- Cross member of a welded stand under a vibrating parts feeder. Four join the legs at the top and four at the bottom.
- Legs: 50 mm square steel tube, facing sides 400 mm apart.
- The upper members lie against the stand's 4 mm top plate and support its edge.
- Each lower one carries a castor under its middle. The feeder and its stand weigh about 130 kg; allow 650 N on a castor when it crosses a sill.
- The whole stand is powder coated and baked after welding.
- It stands indoors in a dry hall and shakes lightly at 55 Hz.
- Quantity: 800 a year.

I want one member for all eight places, so the castor's load sizes it. 650 N in the middle of 400 mm gives 65 N m. Square tube of 50 × 50 × 3 mm has a modulus of about 8,000 mm³, so the stress is only some 8 MPa. The size is chosen for the joint rather than for strength: it matches the legs, so the faces come flush. The low stress also suits a stand that shakes.

It is S235 tube, which welds well, sawn square to 400 mm.

Welding closes both ends. Air trapped inside would swell in the baking oven and blow through the seams, so each rail has a 4 mm vent hole, 40 mm from one end. It is on the side that faces into the stand, out of sight.

The model, in CadQuery:

```python
"""Stand rail."""

import cadquery as cq

STAND = 500
TUBE = 50
TUBE_WALL = 3


def square_tube(length):
    inside = TUBE - 2 * TUBE_WALL
    outer = cq.Workplane("XY").rect(TUBE, TUBE).extrude(length).edges("|Z").fillet(5)
    inner = cq.Workplane("XY").rect(inside, inside).extrude(length).edges("|Z").fillet(5 - TUBE_WALL)
    return outer.cut(inner)


def make_stand_rail():
    rail = square_tube(STAND - 2 * TUBE)
    vent = (
        cq.Workplane("YZ", origin=(TUBE / 2, 0, 40))
        .circle(4 / 2)
        .extrude(-TUBE_WALL)
    )  # vent
    return rail.cut(vent)


result = make_stand_rail()
```
